The front of a panning sewer camera's head: it holds the zoom camera behind a window and closes the head. Distances run forward from the pan axis; x is sideways and z up from the lens axis.
- Head's face at 14. Its opening is 34 x 38 mm, and the O-ring groove round it reaches x = ±20.8, z = ±22.8. M2.5 threads at x = ±9.5, z = ±26.5.
- Zoom camera: 31 mm wide, 29.9 high, its four long edges rounded to 5.2 mm, front at 28, with a 24 mm lens barrel to 30.5. It has an M3 thread in its top, at 21.
- Sapphire window, 29.6 x 3 mm.
- Lamp bezels begin at x = ±23.3. Fork prongs pass at z = ±32.5.
- The head sweeps a radius of at most 55 mm.
- Under water, knocked by debris; the lens must see no stray light.

Bezels and prongs leave a space of 46.6 x 65 mm, and the block fills 46 x 63 of it. It is 24 mm deep, with its front at 38, and the front's upright edges are rounded to 5 mm.

From behind, a 34 x 30 mm pocket takes the zoom camera, and a 30 mm bore beyond it takes the window, which rests on a lip 1.5 mm wide. The glass ends 1 mm ahead of the lens barrel. Epoxy round its edge is both seal and hold: water pressure pushes the window off its lip, with 7 N for every 0.1 bar. In front the opening flares to 33.5 mm.

The plain back closes on the head's O-ring, and four sunk M2.5 screws outside the ring hold it. The camera's own M3 screw enters from above and does pierce the dry room, so its seat is wide enough for a bonded seal.

Milled aluminium is quick to make at this size, and black anodising cuts reflections.

The model, in FreeCAD:

```python
"""Lens block. It looks toward -y, so distances forward from the pan axis are negative here."""

import FreeCAD as App
import Part
from FreeCAD import Vector

CLEARANCE = {2: 2.4, 2.5: 2.9, 3: 3.4, 4: 4.5, 5: 5.5, 6: 6.6, 8: 9}
COUNTERBORE = {2.5: 5, 3: 6, 4: 8, 5: 10}
HEAD_Z = 31.5
FACE_Y = -14
LENS_Y = -38
LENS_X = 23
LENS_R = 5
ZOOM = 30
ZOOM_Y = (-28, 24)
ZOOM_SEAT = 26
ZOOM_SEAL = (3.6, 7.5, 1)
WINDOW_D = 28
WINDOW_RIM = 33.5
GLASS_D = 30
GLASS_Y = -34.5
LENS_SCREWS, LENS_SEAT, ZOOM_SCREW_Y = [(x, z) for x in (-9.5, 9.5) for z in (-26.5, 26.5)], -34.5, -21
BACK = Vector(0, 1, 0)
DOWN = Vector(0, 0, -1)


def counterbored(d, grip, above, seat):
    """A cap screw's hole, from the face that its head bears on."""
    head = Part.makeCylinder(COUNTERBORE[d] / 2, above, seat - BACK * above, BACK)
    return head.fuse(Part.makeCylinder(CLEARANCE[d] / 2, grip, seat, BACK))


block = Part.makeBox(2 * LENS_X, FACE_Y - LENS_Y, 2 * HEAD_Z, Vector(-LENS_X, LENS_Y, -HEAD_Z))
corners = [e for e in block.Edges
           if abs(e.CenterOfMass.y - LENS_Y) < 0.01 and abs(abs(e.CenterOfMass.x) - LENS_X) < 0.01]
block = block.makeFillet(LENS_R, corners)

pocket = Part.makeBox(34, FACE_Y - ZOOM_Y[0], ZOOM, Vector(-17, ZOOM_Y[0], -ZOOM / 2))
pocket = pocket.makeFillet(5, [e for e in pocket.Edges if e.BoundBox.YLength > 1])
block = block.cut(pocket)

block = block.cut(Part.makeCylinder(GLASS_D / 2, ZOOM_Y[0] - GLASS_Y, Vector(0, GLASS_Y, 0), BACK))

window_r = (WINDOW_D - 1) / 2
block = block.cut(Part.makeCone(WINDOW_RIM / 2, window_r, WINDOW_RIM / 2 - window_r, Vector(0, LENS_Y, 0), BACK))
block = block.cut(Part.makeCylinder(window_r, 10, Vector(0, LENS_Y, 0), BACK))

for x, z in LENS_SCREWS:
    block = block.cut(counterbored(2.5, FACE_Y - LENS_SEAT, LENS_SEAT - LENS_Y, Vector(x, LENS_SEAT, z)))

zoom_screw = Vector(0, ZOOM_SCREW_Y, HEAD_Z)
block = block.cut(Part.makeCylinder(CLEARANCE[3] / 2, HEAD_Z - ZOOM / 2, zoom_screw, DOWN))
block = block.cut(Part.makeCylinder((ZOOM_SEAL[1] + 0.5) / 2, HEAD_Z - ZOOM_SEAT, zoom_screw, DOWN))  # for a bonded seal

result = block
Part.show(result)
```
